A foot pump's rocker pushes this piece into a pump bore, and a spring brings it back.
- The bore is 22 mm and 46 mm deep from the block's face. Near its mouth are a wiper and a U-cup, the latter 8 to 14 mm deep.
- The rocker's roller is 32 mm in diameter and 15 mm wide. At rest its front is 73 mm from the block.
- The roller runs between two plates 17 mm apart, whose edges, within 19 mm of the bore's axis, reach up to 9.2 mm past its front when the piece has drawn back.
- The stroke is 16 mm inward. The piece may also draw back 3.3 mm from rest.
- The spring stands against the block's face: 38 mm outside, 30 mm inside.
- Pressure reaches 190 bar, and the spring adds up to 0.5 kN.
- Around 60 strokes for each lift; 2,000 pieces a year.

At rest the piece should already be well inside the bore, so that it stays in its seal when it draws back. I make it 100 mm long: 27 mm sits in the block at rest, and 3 mm is still free at the bottom after a full stroke.

The spring needs a flange wider than the gap between the rocker's plates. A 12 mm nose, 11 mm long, reaches in between them to the roller and keeps the 38 mm flange outside. A 29 mm step behind the flange centres the spring.

Oil and spring together press with 7.7 kN. On the nose's 9 mm flat against the roller, that gives a contact stress of about 1400 MPa, so the nose is hardened. The steel is C45, turned from bar; the stem is ground to 21.92 mm and hard chromed for the seal. Chamfers of 1.5 mm lead it in.

CAD program (OpenSCAD, mm):

```openscad
// Plunger. z = 0 is the nose's tip, at the roller; at rest the block's face is at z = 73.

$fn = 96;

PUMP_D = 22;
CLOSE_PLAY = 0.08;
PLUNGER_L = 100;
NOSE_D = 12;
NOSE_L = 11;
FLANGE_D = 38;
FLANGE_T = 5;
SPRING_GUIDE_D = 29;
SPRING_GUIDE_L = 4;
CHAMFER = 1.5;

flange = NOSE_L + FLANGE_T;
plunger_r = (PUMP_D - CLOSE_PLAY) / 2;

module plunger() {
    rotate_extrude()
        polygon([
            [0, 0],
            [NOSE_D / 2 - CHAMFER, 0],
            [NOSE_D / 2, CHAMFER],
            [NOSE_D / 2, NOSE_L],
            [FLANGE_D / 2, NOSE_L],
            [FLANGE_D / 2, flange],
            [SPRING_GUIDE_D / 2, flange],
            [SPRING_GUIDE_D / 2, flange + SPRING_GUIDE_L],
            [plunger_r, flange + SPRING_GUIDE_L],
            [plunger_r, PLUNGER_L - CHAMFER],
            [plunger_r - CHAMFER, PLUNGER_L],
            [0, PLUNGER_L]
        ]);
}

plunger();
```
